The head of a rotary evaporator rides up and down on a carriage inside a column. This part guides the carriage and gives its pawl something to catch in. Datum: midway between the two sliding axes, at the part's lower end.
- Carriage: two plastic liners of 16.3 mm bore, 230 mm long, on axes at x ±26. Each is open toward the other by 7 mm. One floats 0.6 mm sideways.
- Between the liners the carriage's rear face lies 14 mm ahead of the axes.
- Travel 150 mm, held at steps of 6 mm.
- Pawl tooth: 5 mm wide, 1.8 mm high at the tip and 2.6 mm high 2.5 mm behind it. At the lowest position it lies 59.5 to 61.3 mm up. Its tip reaches to 9.5 mm ahead of the axes and draws back 3.3 mm.
- The pawl holds up to 23 N.
- A base below and a plate 473 mm above it hold the ends, each with an M6 screw on both axes, up to 15 mm deep.
- Yearly need: 3,000.

Two round rails, a web and a rib for the pawl are wanted in fixed positions to each other. One aluminium extrusion gives all of them in a single section, which saves separate rods and their alignment. The floating liner takes up the scatter in rail spacing. Anodising gives the liners a hard face to slide on.

The rails are 16 mm across, 0.3 mm less than the liners' bore. The web is 5 mm thick and passes their 7 mm openings with 1 mm on each side. A 5 mm port in each rail is tapped M6, 18 mm deep, at both ends.

The rib's face lies 12 mm ahead of the rails, 2 mm from the carriage. There the tooth enters 2.5 mm and, drawn back, clears by 0.8 mm. Twenty-six notches, milled at 6 mm pitch, cover the 150 mm. Each is 3.2 mm high, which leaves the tooth 0.6 mm of play. The 2.8 mm lands carry 23 N / (2.8 × 5 mm) = 1.6 MPa in shear.

The model, in CadQuery:

```python
"""Guide. The brief's datum lies at (0, 42, 41) here; z points up and the rib faces -y."""

import cadquery as cq

PLINTH_TOP = 41
COLUMN_TOP = 514
PORT_THREAD = 18
RAIL_X = 26
RAIL_Y = 42
RAIL_D = 16
RIB_Y = 30
RAILS = [(-RAIL_X, RAIL_Y), (RAIL_X, RAIL_Y)]
STROKE, NOTCH_PITCH, NOTCH_H, NOTCH_DEPTH, TOOTH_Z = 150, 6, 3.2, 2.5, 100.5  # the pawl's rack
RACK_Z = TOOTH_Z + 2 - NOTCH_H / 2
NOTCHES = STROKE // NOTCH_PITCH + 1
LENGTH = COLUMN_TOP - PLINTH_TOP

bottom = cq.Workplane("XY", origin=(0, 0, PLINTH_TOP))
top = cq.Workplane("XY", origin=(0, 0, COLUMN_TOP))

# The web between the rails, with the rib that carries the rack
web = (
    bottom.polyline(
        [
            (4, RIB_Y),
            (4, RAIL_Y - 2.5),
            (RAIL_X, RAIL_Y - 2.5),
            (RAIL_X, RAIL_Y + 2.5),
            (-RAIL_X, RAIL_Y + 2.5),
            (-RAIL_X, RAIL_Y - 2.5),
            (-4, RAIL_Y - 2.5),
            (-4, RIB_Y),
        ]
    )
    .close()
    .extrude(LENGTH)
    .edges("|Z and <Y")
    .fillet(0.5)
    .edges("|Z")
    .edges(cq.selectors.BoxSelector((-5, RAIL_Y - 3, PLINTH_TOP), (5, RAIL_Y - 2, COLUMN_TOP)))
    .fillet(1)
)

rails = bottom.pushPoints(RAILS).circle(RAIL_D / 2).extrude(LENGTH)

# A sawn profile with its screw ports tapped at both ends
guide = (
    web.union(rails)
    .copyWorkplane(bottom)
    .pushPoints(RAILS)
    .circle(2.5)
    .cutBlind(LENGTH)
    .copyWorkplane(bottom)
    .pushPoints(RAILS)
    .circle(6 / 2)
    .cutBlind(PORT_THREAD)
    .copyWorkplane(top)
    .pushPoints(RAILS)
    .circle(6 / 2)
    .cutBlind(-PORT_THREAD)
)

notches = (
    cq.Workplane("XY")
    .pushPoints([(0, RIB_Y, RACK_Z + k * NOTCH_PITCH) for k in range(NOTCHES)])
    .box(12, 2 * NOTCH_DEPTH, NOTCH_H)
)

result = guide.cut(notches)
```
